Join two walls at an outside corner of a drone's hanging battery box. The walls are 2 mm phenolic laminate and meet at 90 degrees; the end wall covers the side wall's edge. Nothing may stand inside, where the packs slide.

Measured up from the box's lowest face, the sill angles round its foot end at 10 mm and the deck's underside is at 126.5 mm. The space between is yours. Along each wall, the hanger angles under the deck start 10 mm from the corner of the box's outer outline, which lies 1.5 mm outside the walls.

The packs weigh 4.7 kg. If the end walls alone held them in a 4 g landing, each corner would pass 46 N of vertical shear from one wall to the other. Expect damp and vibration. Four per aircraft, so 480 a year.

Laminate 2 mm thick gives a poor butt joint and little hold for screws in its edge. An angle bonded over the outside gives each wall a broad glued face and keeps the inside clear.

I use 10 x 10 x 1.5 angle in 6063-T6. Its thickness fills the 1.5 mm between walls and outline, and its legs end where the hangers start. Sawn to 116 mm, ±0.3 mm, it stands on the sills, ends 0.2 to 0.8 mm below the deck and supports the joint over all the height between but that gap. The full 116.5 mm would leave nothing for the saw: a piece 0.3 mm too long would hold the hangers that far off the deck. The shorter length costs the bond less than 1%.

On the side wall, 2 mm of the leg covers the end wall's edge, which leaves 6.5 x 116 mm, or 754 mm², of bond. The 46 N of shear is then 0.06 MPa, which leaves the bond a wide margin for vibration and uneven glue. The piece has square ends and no holes: one saw length, tumbled and anodised.

The model, in CadQuery:

```python
"""Well corner: the angle at a corner of the battery box, laid along X.

The X axis is the corner of the box's outer outline, and x = 0 is the piece's mid-length, 68 mm above the box's lowest face.
"""

import cadquery as cq

ARM_Z = 302
DECK_T = 2.5
DECK_GAP = 56
FLOOR = ARM_Z - DECK_GAP / 2
UNDER = FLOOR - DECK_T
WELL_Z = 145
ANGLE_W = 10
ANGLE_T = 1.5
CORNER_PLAY = 0.5  # under the deck, so that a piece sawn 0.3 long still clears it
CORNER_L = UNDER - WELL_Z - ANGLE_W - CORNER_PLAY
width = ANGLE_W
length = CORNER_L

result = (
    cq.Workplane("YZ")
    .polyline([(0, 0), (width, 0), (width, ANGLE_T), (ANGLE_T, ANGLE_T), (ANGLE_T, width), (0, width)])
    .close()
    .extrude(length / 2, both=True)
)
```
